A piston lifts this cone 14 mm to wedge eight gripper jaws outwards. At rest, z = 0 is the top of the piston's hollow rod, 22 mm outside. That rod has a 19 mm pilot bore 3 deep, then an M18 × 1 thread to 14.5 deep.

The head's 48 mm guide bore starts at z 1. The jaw slots open into it from z 15, and the cylinder below must stay shut off from them throughout. The jaws' hardened flat ramps lean 30° to the axis and meet z 15 at radius 17.3.

A 12 mm rod slides through the middle in a 12 × 14 × 6 bronze bush. A star sits on that rod: its 18 mm boss comes down to z 22, and its underside, at z 32, is open to 36 mm diameter.

At 8 bar the thrust is about 2,000 N, greased, for five million cycles. Quantity: 300 a year.

Line contact with hardened jaws calls for a hard face, so the cone is 42CrMo4, turned, induction-hardened and ground.

The face has the ramps' 30° half angle and reaches z 17.5, so it already overlaps the ramps by 2.5 mm at rest. Below it, a 47.9 mm rim 3.5 mm high runs in the guide bore. At full lift its underside is at z 14, still 1 mm below the slots, so the cylinder stays shut off.

The star's boss would hit a solid cone. A recess of 19.5 mm diameter and 10 deep takes it in, with 0.5 mm left at full lift. The bush sits directly under this recess, close to the side load on the rod.

The stud has the M18 × 1 thread and a 2.5 mm pilot that centres the cone better than a thread can. Two blind 3 mm holes in the top take a pin spanner, since the round face offers no other grip.

CAD program (OpenSCAD, mm):

```openscad
// Cone.

$fn = 96;

cone_angle = 30;  // half angle
wedge = tan(cone_angle);
edge = 0.3;
chamfer = 0.5;
point_angle = 140;
cone_bore = 48;
star_boss_h = 10;
bush_seat = 14;
bush_l = 6;
rod_hole = 12.3;
cone_h = 17.5;
cone_land = 3.5;  // the rim shuts the cylinder off from the jaws' slots for the whole stroke
cone_play = 0.1;
cone_r = (cone_bore - cone_play) / 2;
cone_m = 18;
cone_stem = 14;
pilot_d = 19;
pilot_l = 2.5;
pilot_play = 0.05;
relief_d = 16.4;
relief_w = 2;
cone_recess_d = 19.5;
cone_recess = star_boss_h;
spanner_d = 3;  // blind pin-spanner holes
spanner_r = 12.8;
spanner_depth = 3;
eps = 0.01;

function point_length(d) = d / 2 / tan(point_angle / 2);

// A blind hole from z = 0 down, with a drill's point.
module hole(d, depth) {
    tip = point_length(d);
    translate([0, 0, -depth])
        rotate_extrude()
            polygon([[0, -tip], [d / 2, 0], [d / 2, depth + eps], [0, depth + eps]]);
}

pilot_r = (pilot_d - pilot_play) / 2;
cone_face = [
    [cone_r - edge, 0],
    [cone_r, edge],
    [cone_r, cone_land],
    [cone_r - (cone_h - cone_land) * wedge, cone_h]
];
// From the stem's end up, with the relief groove under the pilot.
cone_spigot = [
    [cone_m / 2 - 0.8, -cone_stem],
    [cone_m / 2, 0.8 - cone_stem],
    [cone_m / 2, -pilot_l - relief_w],
    [relief_d / 2, -pilot_l - relief_w],
    [relief_d / 2, -pilot_l],
    [pilot_r - edge, -pilot_l],
    [pilot_r, edge - pilot_l],
    [pilot_r, 0]
];
cone_bush_z = cone_h - cone_recess - bush_l;
// From the recess down to the stem's end.
cone_inside = [
    [cone_recess_d / 2, cone_h],
    [cone_recess_d / 2, cone_h - cone_recess + chamfer],
    [cone_recess_d / 2 - chamfer, cone_h - cone_recess],
    [bush_seat / 2 + chamfer, cone_h - cone_recess],
    [bush_seat / 2, cone_h - cone_recess - chamfer],
    [bush_seat / 2, cone_bush_z],
    [rod_hole / 2, cone_bush_z],
    [rod_hole / 2, chamfer - cone_stem],
    [rod_hole / 2 + chamfer, -cone_stem]
];

module cone() {
    difference() {
        rotate_extrude()
            polygon(concat(cone_spigot, cone_face, cone_inside));
        for (a = [0, 180])
            rotate([0, 0, a])
                translate([spanner_r, 0, cone_h])
                    hole(spanner_d, spanner_depth);
    }
}

cone();
```
